This upright carries a sliding torch arm and its motor inside a drive box. Millimetres, from the arm's centre line at the box's middle; x along the arm, front negative, z up.

- Four V-wheels centred at x ±58, z ±38.5, outside diameter 31, on M6 screws. The lower front one is fixed; the others turn on bushes 0.6 eccentric, drawn with their screws at +0.6 in x.
- Motor mount: nose 25 across at (-30, -18.5), passing through; M4 screws at x -40 and 2, z 9.5 and -46.5. Its gearbox screw heads, 7.6 across, stand out at x -43 and 5, z -3.5 and -33.5.
- Box floor at z -59, screwed from below; cover at z 60.5.
- End walls 162 apart pass buffer blows of 280 N to this part.
- Wheel load up to 370 N. The arm must run parallel to the floor. 40 a year.

Parallel running rests on the bushes, not on the milling alone. I mill the frame from 10 mm 6061-T6 plate, with its foot and the wheels' holes in one set-up, so the holes are true to the floor. The lower rear wheel's bush can still put that wheel 0.6 mm high or low over the 116 mm wheelbase, so the arm must be levelled with it at assembly; the upper bushes then take out the play.

It is 162 mm long, which fills the space between the end walls: a buffer's 280 N goes straight into the frame's end and hardly into the walls' screws. It reaches from the floor to z 55, just over the upper wheels.

The wheels' M6 threads go through the full 10 mm, a sound depth in aluminium for 370 N. The foot has four M5 threads and two reamed 5 mm dowel holes, 96 mm apart; the dowels keep the alignment when the frame is taken off.

A 27 mm opening gives the motor's nose 1 mm all round, so the mount can shift to set backlash. Four 9 mm holes clear the gearbox's screw heads.

CAD program (FreeCAD, mm):

```python
"""Drive frame, drawn lying flat: y here is the brief's z, and z runs through the thickness, from the motor's side to the wheels' side."""

import FreeCAD as App
import Part
from FreeCAD import Vector

PY = Vector(0, 1, 0)
NZ = Vector(0, 0, -1)
PITCH = {3: 0.5, 4: 0.7, 5: 0.8, 6: 1, 8: 1.25, 10: 1.5, 12: 1.75}
DRILL_POINT = 0.3  # height of a drill's point, in diameters


class Holes:
    """Equal holes that begin at the points `at` and run along `way`."""

    def __init__(self, kind, d, depth, way, at, blind=False, sink=0):
        self.kind = kind
        self.d = d
        self.depth = depth
        self.way = way
        self.at = at
        self.blind = blind
        self.sink = sink  # diameter of the countersink or lead-in

    @property
    def pitch(self):
        return PITCH[self.d]

    @property
    def core(self):
        return round((self.d - self.pitch) * 20) / 20 if self.kind == "tap" else self.d

    @property
    def drilled(self):
        return self.depth + 2.5 * self.pitch if self.kind == "tap" and self.blind else self.depth


def grid(xs, ys):
    return [(x, y) for x in xs for y in ys]


def both(size):
    return (-size, size)


def level(z, points):
    return [Vector(x, y, z) for x, y in points]


def about(centre, points):
    return [(centre[0] + x, centre[1] + y) for x, y in points]


CAB_W = 330  # square in section
PLATE = 6
RAIL_H = 50
TOP_Z = RAIL_H + CAB_W
ARM_Z = 503
GUIDE_APEX = 26.5  # from the centre line
RACK_MODULE = 1
RACK_TIP = -9
ARM_PINION_TEETH = 21
ARM_PINION_X = 86
ARM_PINION_Z = ARM_Z + RACK_TIP + RACK_MODULE - RACK_MODULE * ARM_PINION_TEETH / 2
BOX_L = 178
BOX_AT = (116, -20)
POST_H = 58
BOX_Z = TOP_Z + POST_H
DECK_Z = BOX_Z + PLATE
END_WALL_T = 8
FRAME_L = BOX_L - 2 * END_WALL_T  # the end walls lie against its ends, so that it takes the buffers' force
FRAME_H = 114
FRAME_T = 10
FRAME_SCREWS = (-72, -24, 24, 72)
FRAME_DOWELS = both(48)
WHEEL_GROOVE_R = 12
WHEELBASE = 116
LOWER_WHEELS = grid(both(WHEELBASE / 2), [-GUIDE_APEX - WHEEL_GROOVE_R])
UPPER_WHEELS = grid(both(WHEELBASE / 2), [GUIDE_APEX + WHEEL_GROOVE_R])
FIXED_WHEELS, SET_WHEELS = LOWER_WHEELS[:1], LOWER_WHEELS[1:] + UPPER_WHEELS  # the arm is levelled about the lower front wheel
ECCENTRICITY = 0.6  # levels the arm and takes its play out
WHEEL_SCREWS = FIXED_WHEELS + about((ECCENTRICITY, 0), SET_WHEELS)
WORM_BOLTS = grid((-13, 35), both(15))
WORM_NOSE_D = 25
WORM_PLATE_BOLTS = grid((-10, 32), both(28))
WORM_AT = (ARM_PINION_X - BOX_AT[0], ARM_PINION_Z - ARM_Z)
PINION_WAY = WORM_NOSE_D + 2
FRAME_FACE_HOLES = [
    Holes("drill", 9, FRAME_T, NZ, level(FRAME_T, about(WORM_AT, WORM_BOLTS))),  # room for the gearmotor's screw heads
    Holes("tap", 6, FRAME_T, NZ, level(FRAME_T, WHEEL_SCREWS)),
    Holes("tap", 4, FRAME_T, NZ, level(FRAME_T, about(WORM_AT, WORM_PLATE_BOLTS))),
]
FRAME_EDGE_HOLES = [
    Holes(kind, 5, 12, PY, level(FRAME_T / 2, grid(places, [DECK_Z - ARM_Z])), blind=True, sink=sink)
    for kind, places, sink in (("tap", FRAME_SCREWS, 0), ("ream", FRAME_DOWELS, 5.8))
]


def drill(shape, *patterns):
    """Cuts hole patterns into the shape. Threads stand at their major diameter."""
    tools = []
    for holes in patterns:
        r, core, way = holes.d / 2, holes.core / 2, holes.way
        for point in holes.at:
            tools.append(Part.makeCylinder(r, holes.depth, point, way))
            if holes.sink:
                tools.append(Part.makeCone(holes.sink / 2, r, holes.sink / 2 - r, point, way))
            if holes.drilled > holes.depth:
                tools.append(Part.makeCylinder(core, holes.drilled - holes.depth, point + way * holes.depth, way))
            if holes.blind:
                tools.append(Part.makeCone(core, 0, DRILL_POINT * holes.core, point + way * holes.drilled, way))
    return shape.cut(tools).removeSplitter()


frame = Part.makeBox(FRAME_L, FRAME_H, FRAME_T, Vector(-FRAME_L / 2, DECK_Z - ARM_Z, 0))
frame = frame.cut(Part.makeCylinder(PINION_WAY / 2, FRAME_T, Vector(*WORM_AT, 0)))
frame = drill(frame, *FRAME_FACE_HOLES, *FRAME_EDGE_HOLES)

result = frame
Part.show(result)
```
